On a drone's landing gear, this joint connects a leg's strut to the middle of its skid. Origin on the skid's axis, z up the strut.
- Skid: tube 16 mm across, 480 mm long, running straight through, with a 4.3 mm cross hole at the origin, square to both tubes.
- Strut: tube 22 mm across, at right angles to the skid. Its end is at z = 12 mm, with a 4.3 mm cross hole at z = 32 mm, parallel to the skid.
- M4 screws with nuts go through both holes.
- Load: bending between skid and strut when the aircraft lands on its toes or heels, 36 N m at rest and 96 N m in a hard landing.
- The ground is 23 mm below the skid's axis, and the skid bows on landing.
- Grass, mud and rain. 200 a year.

The 96 N m decide this part. They pass from one tube to the other entirely through the joint, so I mill it from solid 6061. I estimate about 190 MPa at the worst place, against a yield near 275; a drop test has to confirm it.

Long sockets keep the tubes' edge pressure down. The skid's sleeve is 56 mm long, and the strut's socket is 38 mm deep. Both have 0.2 mm of play and 2.9 mm walls, which thin to 1.9 mm at the flats. Between the socket's floor and the skid's bore 3.9 mm of metal remain.

The sleeve reaches 11 mm below the skid's axis, so the skid can bow by 12 mm before the joint touches the ground.

Screw heads and nuts need flat seats, so the sleeve is cut to 20 mm across and the socket to 26 mm. The narrower sleeve flares into the socket with a 6.5 mm radius in the corner.

The part in CadQuery (millimetres):

```python
"""Skid tee. It carries the whole moment between skid and strut when the aircraft lands on its toes or heels."""

import cadquery as cq

CLEAR = {3: 3.4, 4: 4.5, 5: 5.5}
LEAD_IN = 0.5
STRUT_D = 22
STRUT_START = 12
STRUT_CROSS = 20
SKID_D = 16
TEE_L, TEE_H, TEE_WALL, TEE_PLAY = 56, 50, 3, 0.2
TEE_W, TEE_WAIST = 26, 20  # over the flats that seat the strut's screw and the skid's
TEE_FLARE_Z, TEE_SHOULDER_Z = 6, 16


def led_in(d, depth):
    """A flat-bottomed bore with its lead-in, down from z = 0."""
    return (
        cq.Workplane("XZ")
        .polyline([(0, 0), (d / 2 + LEAD_IN, 0), (d / 2, -LEAD_IN), (d / 2, -depth), (0, -depth)])
        .close()
        .revolve(360, (0, 0, 0), (0, 1, 0))
    )


def tee_sleeve():
    """Round the skid."""
    return (
        cq.Workplane("XZ")
        .circle(SKID_D / 2 + TEE_WALL)
        .extrude(TEE_L / 2, both=True)
        .intersect(cq.Workplane("XY").box(TEE_WAIST, 2 * TEE_L, TEE_H))
    )


def tee_side():
    """The sleeve widens to the strut's socket."""
    half = [
        (TEE_WAIST / 2, 0),
        (TEE_WAIST / 2, TEE_FLARE_Z),
        (TEE_W / 2, SKID_D / 2 + TEE_WALL),
        (TEE_W / 2, TEE_SHOULDER_Z),
    ]
    return (
        cq.Workplane("XZ")
        .polyline(half + [(-x, z) for x, z in half[::-1]])
        .close()
        .extrude(TEE_W / 2, both=True)
        .edges("|Y")
        .filter(lambda e: abs(e.Center().z - TEE_FLARE_Z) < 0.01)
        .fillet(6.5)
    )


def tee_socket():
    """Round the strut."""
    return (
        cq.Workplane("XY", origin=(0, 0, TEE_SHOULDER_Z))
        .circle(STRUT_D / 2 + TEE_WALL)
        .extrude(TEE_H - TEE_SHOULDER_Z)
        .intersect(cq.Workplane("XY").box(TEE_W, TEE_W, 4 * TEE_H))
    )


strut_bore = led_in(STRUT_D + TEE_PLAY, TEE_H - STRUT_START).translate((0, 0, TEE_H))
skid_bore = (
    led_in(SKID_D + TEE_PLAY, TEE_L / 2)
    .rotate((0, 0, 0), (1, 0, 0), 90)
    .translate((0, -TEE_L / 2, 0))
    .mirror("XZ", union=True)
)
skid_screw = cq.Workplane("YZ").circle(CLEAR[4] / 2).extrude(TEE_L / 2, both=True)
strut_screw = (
    cq.Workplane("XZ", origin=(0, 0, STRUT_START + STRUT_CROSS))
    .circle(CLEAR[4] / 2)
    .extrude(TEE_L / 2, both=True)
)

result = (
    tee_side()
    .union(tee_socket())
    .union(tee_sleeve())
    .cut(strut_bore)
    .cut(skid_bore)
    .cut(skid_screw)
    .cut(strut_screw)
)
```
